A machine's electrical cabinet, 1,200 mm long and 600 mm high, has two doors that meet in the middle. Design the left one. Positions are from the cabinet's middle and, for depth, from its back.

- Hinge ears: top and bottom, 588 mm to the left, 240 mm deep, outer faces 298.5 mm above and below the middle. Pins are 6 mm.
- The body's front edge is 227 mm deep, and the frame inside it 223 mm.
- A square steel rim round the opening, 546 mm on its centre line and centred 293 mm to the left, ends 243 mm deep. It presses into an 8 mm foam gasket glued inside the door, and wants about 30% squeeze. The right opening has the same rim, centred 293 mm to the right; its outer face is 18.5 mm from the middle.
- The right door has the locks. It starts 1.5 mm right of the middle, and its folded edge ends 230 mm deep. It opens first and must hold this door shut.
- An earth lead needs an M6 stud inside.

Dust and chips; 120 a year.

With no lock of its own, this door has to be trapped by its neighbour. Its meeting edge is folded back and then outward into a lip that runs 14 mm past the cabinet's middle, behind the right door's folded edge, with about 0.25 mm between them. Locking the right door therefore locks both.

The door is 1.5 mm steel sheet, laser-cut and bent, which needs no tooling at 120 a year. Its face measures 598.5 x 601 mm, and with the lip it is 614 mm wide. Its face is 250 mm from the cabinet's back, so the inner side is at 248.5 mm and the rim leaves the 8 mm gasket 5.5 mm: a squeeze of 31%.

Flanges 20 mm deep stiffen the other three edges. The top and bottom ones pass 0.5 mm outside the hinge ears and carry 6.3 mm holes for the pins. They stop short of the corners, so the bends do not collide. The earth stud is welded on before powder coating, and masked. The model leaves it out: it stands on the door's inner side, 500 mm left of the cabinet's middle and 230 mm below it.

The model, in FreeCAD:

```python
"""Left door of the cabinet. The right door has the locks, and shuts on a lip of this one."""

import FreeCAD as App
import Part
from FreeCAD import Vector

CAB_L = 1200
CAB_H = 600
CAB_D = 250
SHEET = 1.5
FLANGE = 20
LEAF_GAP = 1.5
PIVOT_X = 588
PIVOT_Z = 240

side = -1

back = CAB_D - FLANGE
hinge, meet, y = side * CAB_L / 2, side * LEAF_GAP, CAB_H / 2 + 0.5
flat = CAB_L / 2 - LEAF_GAP - 6 * SHEET
lip = back - 1 - SHEET / 2


def rounded_block(half_width, height, radius):
    start = Vector((hinge + meet - flat) / 2, -half_width, back)
    block = Part.makeBox(flat, 2 * half_width, height, start)
    edges = [
        e
        for e in block.Edges
        if e.BoundBox.XLength > 1 and e.CenterOfMass.z > back + height / 2
    ]
    return block.makeFillet(radius, edges)


# Front sheet with its top and bottom flanges
inside = rounded_block(y - SHEET, FLANGE - SHEET, SHEET)
pan = rounded_block(y, FLANGE, 2 * SHEET).cut(inside)

# Hinge flange, front sheet and meeting lip
profile = [
    (hinge, back),
    (hinge, CAB_D),
    (meet, CAB_D),
    (meet, lip + SHEET),
    (14, lip + SHEET),
    (14, lip),
    (meet - SHEET, lip),
    (meet - SHEET, CAB_D - SHEET),
    (hinge + SHEET, CAB_D - SHEET),
    (hinge + SHEET, back),
]
points = [Vector(x, -(CAB_H - 8) / 2, z) for x, z in profile]
leaf = Part.Face(Part.makePolygon(points + points[:1])).extrude(Vector(0, CAB_H - 8, 0))
bends = [
    (hinge, CAB_D, 2 * SHEET),
    (meet, CAB_D, 2 * SHEET),
    (meet - SHEET, lip, 2 * SHEET),
    (hinge + SHEET, CAB_D - SHEET, SHEET),
    (meet - SHEET, CAB_D - SHEET, SHEET),
    (meet, lip + SHEET, SHEET),
]
for x, z, radius in bends:
    corner = Vector(x, 0, z)
    edge = min(leaf.Edges, key=lambda e: e.CenterOfMass.distanceToPoint(corner))
    leaf = leaf.makeFillet(radius, [edge])

# Pivot holes through both flanges
pivot = Part.makeCylinder(
    6.3 / 2, 2 * CAB_H, Vector(side * PIVOT_X, -CAB_H, PIVOT_Z), Vector(0, 1, 0)
)

result = pan.fuse(leaf).cut(pivot).removeSplitter()
Part.show(result)
```
